When a drone's arms are folded for transport, each is held by a catch on its neighbour. The catch swings out by hand, grips the tube and otherwise lies parked along its own arm.

- Pivot: a vertical M3 bolt through a fixed lug, 9 mm wide and 17.8 mm tall. An O-ring in the lug's top face rubs on the catch and holds its angle.
- Tube to grip: 35 mm across, horizontal, its axis 62.6 mm from the bolt's and level with the lug's middle. It arrives square to the bolt, moving toward it.
- Holding force: at least 30 N against jolts in a van; release by hand below 60 N.
- Parked, the catch may reach 6 mm from the bolt's axis toward the arm.
- Thousands of openings, outdoors, without grease.
- 9,000 a year.

A snap that is opened thousands of times wants a springy plastic that slides well, so I mould it in acetal.

The part is a fork in both directions. At the pivot it straddles the lug with an 18 mm gap, bevelled at its mouth so that the O-ring isn't cut. At the other end two jaws reach over and under the tube and wrap 33 degrees past its middle. The throat is then 2 × 17.5 × cos 33° = 29.4 mm, and each jaw must open 2.8 mm to let the tube in. I estimate 2.2% strain and a release at 37 to 49 N, to be tested.

The fork is 9 mm thick, so it reaches under 5 mm from the bolt's axis when parked. Between pivot and tube, waffle pockets in both faces leave a 2.4 mm web; a solid body of that thickness would sink and cool slowly. The jaws themselves stay solid, as they are only about 3.5 mm deep from bore to back.

The part in CadQuery (millimetres):

```python
"""Clip. A fork that snaps over the neighbouring arm's tube; its pivot is the z axis. Each jaw springs open by 2.8, at a strain of 2.2%, and the pair lets go at 37 to 49 N."""

from math import cos, radians, sin, tan
import cadquery as cq


def turned(x, y, angle):
    """A vector turned about the z axis."""
    c, s = cos(radians(angle)), sin(radians(angle))
    return cq.Vector(x * c - y * s, x * s + y * c)


ARM_STEP = 60
FOLD_R = 380
FOLD_ANGLE = 113
DRAFT = 1
PIVOT_Y = 27
CARBON_D = 35
CLIP_AT, CLIP_T, CLIP_HALF, LUG_HALF = (4, -30), 9, 24.5, 9
CLIP_WRAP = 33  # degrees by which each jaw reaches past the middle of the tube
NEXT_CLIP = turned(FOLD_R + CLIP_AT[0], CLIP_AT[1], ARM_STEP)
CLIP_REACH = PIVOT_Y + (cq.Vector(FOLD_R, PIVOT_Y) - NEXT_CLIP).dot(turned(0, -1, FOLD_ANGLE))


def both_sides(half):
    """An anticlockwise outline from its +x half."""
    return half + [(-x, y) for x, y in reversed(half)]


def inset(points, by):
    """An anticlockwise polygon with every side moved inward."""
    moved = []
    for a, b, c in zip(points[-1:] + points, points, points[1:] + points[:1]):
        n, m = (cq.Vector(p[1] - q[1], q[0] - p[0]).normalized() for p, q in ((a, b), (b, c)))
        corner = cq.Vector(*b) + (n + m) * (by / (1 + n.dot(m)))
        moved.append((corner.x, corner.y))
    return moved


def oblong(x0, x1, y0, y1):
    return [(x0, y0), (x1, y0), (x1, y1), (x0, y1)]


LEAN = tan(radians(DRAFT))

jaw, grip = -CLIP_REACH, CARBON_D / 2
sections = []
for y in (-CLIP_T / 2, 0, CLIP_T / 2):
    d = abs(y) * LEAN
    r = grip + d
    lip = (jaw - r * sin(radians(CLIP_WRAP)), r * cos(radians(CLIP_WRAP)))
    middle = radians((90 + CLIP_WRAP) / 2)
    outline = (
        cq.Workplane("XZ")
        .workplane(offset=y)
        .moveTo(-d, 0)
        .lineTo(-d, CLIP_HALF - d)
        .lineTo(-7, CLIP_HALF - d)
        .threePointArc((-29, 15.5 - d), (jaw + 11, 17.9 - d))
        .threePointArc((jaw, 20.8 - d), (jaw - 11, 17.8 - d))
        .lineTo(jaw - 17 + d, 21.3 - d)
        .lineTo(jaw - 18.5 + d, 18.8 + d)
        .lineTo(*lip)
        .threePointArc((jaw + r * cos(middle), r * sin(middle)), (jaw + r, 0))
        .threePointArc((jaw + r * cos(middle), -r * sin(middle)), (lip[0], -lip[1]))
        .lineTo(jaw - 18.5 + d, -18.8 - d)
        .lineTo(jaw - 17 + d, -21.3 + d)
        .lineTo(jaw - 11, -17.8 + d)
        .threePointArc((jaw, -20.8 + d), (jaw + 11, -17.9 + d))
        .threePointArc((-29, -15.5 + d), (-7, -CLIP_HALF + d))
        .lineTo(-d, -CLIP_HALF + d)
        .close()
    )
    sections.append(outline.val())

clip = cq.Workplane(obj=cq.Solid.makeLoft(sections, True))
clip = clip.union(cq.Workplane("XY").cylinder(2 * CLIP_HALF + 1, CLIP_T / 2 + 0.2))

# the fork, with a lead-in for the O-ring at both faces
fork = (
    cq.Workplane("YZ")
    .polyline(both_sides([(3.3, -LUG_HALF), (5, -LUG_HALF - 0.8), (5, LUG_HALF + 0.8), (3.3, LUG_HALF)]))
    .close()
    .extrude(CLIP_T / 2 + 1, both=True)
)
clip = clip.cut(fork).cut(cq.Workplane("XY").cylinder(2 * CLIP_HALF + 1, 1.6))

# Waffle pockets in both faces
cells = [oblong(x, x + 7, 1, 6.5) for x in (-15.5, -24.5, -33.5, -42.5)] + [oblong(x, x + 7, 8.5, 13.2) for x in (-24.5, -33.5)]
cells += [[(-15.5, 8.5), (-8, 8.5), (-5.5, 11), (-5.5, 22.5), (-15.5, 17)], [(-45, 8.5), (-35.5, 8.5), (-35.5, 13), (-50.5, 16)]]
pockets = []
for cell in cells:
    floor = inset(cell, (CLIP_T / 2 - 1.2) * tan(radians(2)))
    for side in (1, -1):
        for half in (1, -1):
            loops = [
                cq.Wire.makePolygon([cq.Vector(x, side * y, half * z) for x, z in points], close=True)
                for points, y in ((cell, CLIP_T / 2), (floor, 1.2))
            ]
            pockets.append(cq.Solid.makeLoft(loops, True))
clip = clip.cut(cq.Workplane("XY").newObject(pockets))

result = clip
```
